An electric pusher is aimed by turning its yoke about a horizontal axis. This part is the yoke's base, and it also shows the angle.

- Behind it is a turning spigot, 60 mm across, with four M6 threads on a 45 mm circle.
- Round the spigot, 0.2 mm behind the part, is a fixed ring, 110 mm square. The slit in its top edge, 3 mm wide, is the only mark to read the angle against.
- In front, two steel side plates, 6 mm thick and 60 high, are permanently joined to it. Their inner faces are 32.2 mm either side of the axis.
- A slip ring's rotor, 25.4 mm across, enters from behind and must turn with the part. Its key is 8 mm wide and reaches 14.2 mm from the axis. Leads pass out through the middle.
- The pusher bends the joint with up to 70 N m.
- The angle must be readable to 10° all the way round, for the life of the machine.

Twelve a year, in a dry laboratory.

It must be weldable to steel side plates and stiff between them and the screws, so it is a flat disc of S235, laser cut, 8 mm thick.

Sideways, 70 N m puts about 1 kN on each side plate, 70.4 mm apart. The nearest screws are 19 mm further in, so the disc bends with 19 N m over roughly 60 mm of width: 30 MPa at 8 mm.

The side plates' outer corners lie 48.6 mm from the axis. A diameter of 106 mm leaves 4.4 mm outside them, but ticks stand there too. A weld round the corners would bury the four ticks beside them, and the angle could not be read there. So the welds run only along the plates' faces, inside and outside, and stop 10 mm short of each end. Four runs of 40 mm with a 3 mm throat then carry the 70 N m at 22 MPa.

The bore is 26 mm, with a notch 8.4 mm wide that reaches 14.6 mm from the axis, so the key fits with slight play. Four 6.6 mm holes take the screws.

Ticks stand every 10°, with longer ones every 30°. They are engraved 0.3 mm deep, so that they survive plating and wear. But the twelve long ones look alike, so ticks alone would not tell one multiple of 30° from another. So the figures 0, 90, 180 and 270 are engraved beside four of them, equally deep, 3 mm high, between 45 and 48 mm from the axis. There they clear the welds outside the side plates, which reach out to 42.4 mm, and a cable mount that is glued on below the 0 and ends at 44 mm. The 0 stands at the top, midway between the side plates (270° in the program), so that the slit reads 0 when the plates stand left and right. The others follow clockwise, seen from the front.

The part in build123d (millimetres):

```python
"""Dial. Z is the turning axis and points to the front, and Y points down; the back face is at z = 0, and the side plates stand to the left and right in X."""

import math
from build123d import *

SWIVEL_BORE = 30
SWIVEL_PCD = 45
DIAL_D = 106
DIAL_T = 8
SLIP_RING_KEY = (14.2, 8)
RIGHT, LEFT, BACK, FRONT, UP, DOWN = (Vector(v) for v in ((1, 0, 0), (-1, 0, 0), (0, 1, 0), (0, -1, 0), (0, 0, 1), (0, 0, -1)))
CUT = Mode.SUBTRACT
CLEAR = {3: 3.4, 4: 4.5, 5: 5.5, 6: 6.6, 8: 9, 10: 11, 12: 13.5}


def sin(angle):
    return math.sin(math.radians(angle))


def cos(angle):
    return math.cos(math.radians(angle))


def level(z):
    return Plane.XY.offset(z)


def circle(pcd, count, start=45):
    return [(pcd / 2 * cos(start + k * 360 / count), pcd / 2 * sin(start + k * 360 / count)) for k in range(count)]


def block(x, y, z, mode=Mode.ADD):
    with Locations((sum(x) / 2, sum(y) / 2, sum(z) / 2)):
        Box(abs(x[1] - x[0]), abs(y[1] - y[0]), abs(z[1] - z[0]), mode=mode)


def bosses(points, along, d, length, mode=Mode.ADD):
    with Locations(*[Plane(p, z_dir=along) for p in points]):
        Cylinder(d / 2, length, align=(Align.CENTER, Align.CENTER, Align.MIN), mode=mode)


def holes(points, along, d, depth):
    bosses(points, along, d, depth, CUT)


# The side plates are welded along their faces only, so that no weld buries the ticks beside their corners
TICKS = [(angle, 8 if angle % 30 == 0 else 4) for angle in range(0, 360, 10)]
FIGURES = [(270, "0"), (180, "90"), (90, "180"), (0, "270")]  # 0 at the top, the others clockwise seen from the front
DIGITS = {  # each a line through points (right, up) of a grid
    "0": [(0, 0), (1, 0), (1, 2), (0, 2), (0, 0)],
    "1": [(1, 0), (1, 2)],
    "2": [(0, 2), (1, 2), (1, 1), (0, 1), (0, 0), (1, 0)],
    "7": [(0, 2), (1, 2), (1, 0)],
    "8": [(1, 1), (0, 1), (0, 2), (1, 2), (1, 0), (0, 0), (0, 1)],
    "9": [(0, 0), (1, 0), (1, 2), (0, 2), (0, 1), (1, 1)],
}


def figure(angle, text):
    """Stands to the right of the tick at the angle, 3 high, with its foot 45 from the axis and its head outward."""
    for k, digit in enumerate(text):
        points = [(45.15 + 1.35 * v, -0.85 - 2 * k - 1.2 * u) for u, v in DIGITS[digit]]
        for a, b in zip(points, points[1:]):
            with Locations(Rot(0, 0, angle) * Pos((a[0] + b[0]) / 2, (a[1] + b[1]) / 2, 0)):
                Rectangle(abs(a[0] - b[0]) + 0.3, abs(a[1] - b[1]) + 0.3)

with BuildPart() as part:
    Cylinder(DIAL_D / 2, DIAL_T, align=(Align.CENTER, Align.CENTER, Align.MIN))
    holes([(0, 0, 0)], UP, SWIVEL_BORE - 4, DIAL_T)
    block((0, SLIP_RING_KEY[0] + 0.4), (-SLIP_RING_KEY[1] / 2 - 0.2, SLIP_RING_KEY[1] / 2 + 0.2), (0, DIAL_T), CUT)
    holes([(x, y, 0) for x, y in circle(SWIVEL_PCD, 4)], UP, CLEAR[6], DIAL_T)
    with BuildSketch(level(DIAL_T)):
        for angle, length in TICKS:
            with PolarLocations(DIAL_D / 2 - 1 - length / 2, 1, angle):
                Rectangle(length, 0.3)
        for angle, text in FIGURES:
            figure(angle, text)
    extrude(amount=-0.3, mode=CUT)

result = part.part
```
